One piece must hold the left elevon's servo and inner pivot. Datum H: inner end of the hinge axis, which runs outward, 9.6 deg aft.

Along and square to that axis: the servo, 30 x 30 x 10, lies flat, its output face 11.5 inboard, its shaft 36 ahead. Its ears, 1.5 thick at shaft height, have holes 3.5 outboard, 25.5 and 61.5 ahead. It enters through a 40 x 46 opening in the lower skin, centred 0.5 outboard, 43.5 ahead. The linkage, 4.8 wide, runs 14.5 inboard. The elevon's 7.8 stub ends 17 inboard, on a 2 mm pin. A 10 x 4.6 x 14 lead socket sits 14.5 outboard, 66 ahead, 2 low.

In aircraft axes: a rib's face lies 20.7 inboard, its 4 mm dowel 47 ahead and 0.3 low, standing out 4.2. Outer skins, 1 thick, stand +12.1/-9.3 at 57 ahead and +4.9/-5.2 at 8 behind. Rod force: 39 N. 150 a year.

Pivot, servo and lead socket all have to line up, so I put their seats into one body and let the printer hold the spacing. Powder-printed PA12 also follows both curved skins, 1.03 mm inside their outer faces, and is bonded to them.

The body is a frame, 58 mm fore and aft and 47 to 57 mm along the hinge, as the rib's face cuts it off aslant. It runs round a 39 x 45 mm window, smaller than the skin's opening, so that a rim supports its edge. Two posts reach into the window. The servo's ears rest against their undersides and are screwed from below into pressed-in M2 inserts.

The linkage gets a slot 5.6 mm wide, 0.4 free on each side, and the elevon's stub a way of 9.4 mm. The pivot pin is glued into a 2.3 mm hole. The dowel enters a 4.4 mm hole, 4.5 deep. An arm fills the wing inboard of the elevon, and a pocket lightens it.

The model, in FreeCAD:

```python
"""Left servo bay.

x runs from the aircraft's middle to the left wing tip, y aft from its nose, z up from the chord plane.
The brief's datum H lies at (404, 592, 0.3).
"""

import math
import FreeCAD as App
import Part
from FreeCAD import Vector

JOINT_X, ROOT_NOSE, ROOT_TAIL = 380, 383, 638  # x, leading edge y, trailing edge y
EDGE = 0.9  # half the trailing edge's thickness
CHORD_STATIONS = (0, 0.001, 0.02, 0.07, 0.16, 0.28, 0.42, 0.57, 0.71, 0.83, 0.93, 1)  # shares of the chord
TOP = (0, 3, 6, 11, 15, 17, 16, 13, 9, 5.5, 2.5, EDGE)  # heights over the chord plane at the joint
BELLY = (0, 3, 5.5, 8, 10, 10.5, 10.5, 9.5, 7.5, 5.5, 2.5, EDGE)  # depths under it
SWEEP, TAIL_SWEEP = 27.5, 7  # of the outer wing's leading and trailing edge
JOINT_GAP = 0.3  # on each side of the fold
WALL = 1.0
GLUE = 0.03
PIN_GLUE = 0.15
PLY = 3
DOWEL_Y = 545
ELEVON_X = 404
ELEVON_Y = 592
ELEVON_Z = 0.3
HINGE_SWEEP = 9.6
ELEVON_GAP = 0.8
HINGE = App.Placement(Vector(ELEVON_X, ELEVON_Y, ELEVON_Z), App.Rotation(Vector(0, 0, 1), HINGE_SWEEP))  # x along the hinge
LINK_X = -14.5
SERVO_Y = -36
SERVO = (30, 10, 30)
SERVO_AXIS = 7.5
SERVO_EARS = (10.5, -25.5)
EAR_T = 1.5
SPLINE_H = 4
SERVO_TOP_X = LINK_X + SPLINE_H - 1
SERVO_SCREW_X = SERVO_TOP_X + SERVO[2] / 2
WINDOW, WINDOW_AT = (40, 46), (0.5, SERVO_Y - SERVO_AXIS)
SERVO_SOCKET = (10, 4.6, 14)
SERVO_SOCKET_AT = (14.5, WINDOW_AT[1] - (WINDOW[1] - 1) / 2, -2)


def fair(rows, t):
    """The cubic B-spline over rows, at t from 0 to 1."""
    spans = len(rows) - 3
    k = min(max(int(t * spans), 0), spans - 1)
    knot = lambda i: min(max(i - 3, 0), spans) / spans
    d = list(rows[k:k + 4])
    for r in (1, 2, 3):
        for j in range(3, r - 1, -1):
            a = (t - knot(k + j)) / (knot(k + j + 4 - r) - knot(k + j))
            d[j] = [p + a * (q - p) for p, q in zip(d[j - 1], d[j])]
    return d[3]


def steps(start, end, count):
    return [start + (end - start) * k / count for k in range(count + 1)]


def station(x, side):
    """The net of the section at x, above (side 1) or below (-1). Outside the joint the wing tapers straight."""
    table, out = TOP if side > 0 else BELLY, x - JOINT_X
    nose = ROOT_NOSE + out * math.tan(math.radians(SWEEP))
    tail = ROOT_TAIL + out * math.tan(math.radians(TAIL_SWEEP))
    heights = [z * (tail - nose) / (ROOT_TAIL - ROOT_NOSE) for z in table]
    return [(nose + s * (tail - nose), z) for s, z in zip(CHORD_STATIONS, heights)]


def skin_point(x, v, side, depth):
    """The point of the section at x (v: 0 at the nose, 1 at the tail) that lies depth inside the skin."""
    y, z = fair(station(x, side), v)
    along = [(q - p) / 1e-4 for p, q in zip((y, z), fair(station(x, side), v + 1e-4))]
    span = Vector(1, *[(q - p) / 0.1 for p, q in zip(fair(station(x - 0.05, side), v), fair(station(x + 0.05, side), v))])
    normal = span.cross(Vector(0, *along))
    normal.normalize()
    y, z = y - depth * (normal.y - span.y * normal.x), z - depth * (normal.z - span.z * normal.x)
    return Vector(x, y, side * z)


def aerofoil(x, depth, last=1.0):
    """The whole section at x, depth inside the skin, from the nose back to v = last."""
    vs = steps(0.004, last, 24)
    points, edges = [], []
    for side in (1, -1):
        row = [skin_point(x, v, side, depth) for v in vs]
        curve = Part.BSplineCurve()
        curve.interpolate(Points=row, Parameters=vs)
        points.append(row)
        edges.append(curve.toShape())
    upper, lower = points
    return Part.Wire([edges[0], Part.makeLine(upper[-1], lower[-1]), edges[1], Part.makeLine(lower[0], upper[0])])


def wing_block(x0, x1, depth, last=1.0):
    return Part.makeLoft([aerofoil(x, depth, last) for x in (x0, x1)], True)


def block(x, y, length, width, z0, z1):
    """A box centred on x, y that reaches from z0 to z1."""
    return Part.makeBox(length, width, z1 - z0, Vector(x - length / 2, y - width / 2, z0))


def servo_screws():
    return [(SERVO_SCREW_X, SERVO_Y + y) for y in SERVO_EARS]


def make_left_servo_bay():
    root = JOINT_X + JOINT_GAP + PLY
    hinge = HINGE.toMatrix()

    bay = block(-6, WINDOW_AT[1] + 3, 60, 58, -15, 15).transformed(hinge)
    bay = bay.fuse(Part.makeBox(ELEVON_X - ELEVON_GAP - 0.4 - root, 54, 30, Vector(root, ELEVON_Y - 25, -15)))
    bay = bay.removeSplitter().common(wing_block(root, root + 62, WALL + GLUE, last=0.975))

    # cuts in the hinge's frame
    window = block(WINDOW_AT[0], WINDOW_AT[1], WINDOW[0] - 1, WINDOW[1] - 1, -15, 15)
    window = window.makeFillet(2, [e for e in window.Edges if e.BoundBox.ZLength > 1])
    for x, y in servo_screws():  # the posts for the servo's ears stay
        window = window.cut(block(x, y + math.copysign(3, y - WINDOW_AT[1]), 10, 11.4, EAR_T / 2, 20))
    cuts = [
        window,
        block(LINK_X, -15, 5.6, 44, -15, 15),  # the horn's way
        block(LINK_X + 12.2, 0, 30, 9.4, -15, 15),
    ]
    for x, y in servo_screws():
        cuts.append(Part.makeCylinder(1.1, 30, Vector(x, y, -15)))
        cuts.append(Part.makeCylinder(1.5, 4.5, Vector(x, y, 0)))
    cuts.append(Part.makeCylinder(1 + PIN_GLUE, 12, Vector(LINK_X - 5 - 6, 0, 0), Vector(1, 0, 0)))
    x, y, z = SERVO_SOCKET_AT
    height = SERVO_SOCKET[1] + 2 * PIN_GLUE
    cuts.append(block(x, y, SERVO_SOCKET[0] + 2 * PIN_GLUE, 12, z - height / 2, z + height / 2))
    for tool in cuts:
        bay = bay.cut(tool.transformed(hinge))

    bay = bay.cut(Part.makeBox(15, 30, 30, Vector(root + 1.5, ELEVON_Y + 8, -15)))  # lightening
    bay = bay.cut(Part.makeCylinder(2.2, 2 * 4.5, Vector(root - 4.5, DOWEL_Y, 0), Vector(1, 0, 0)))
    return bay.removeSplitter()


result = make_left_servo_bay()
Part.show(result)
```
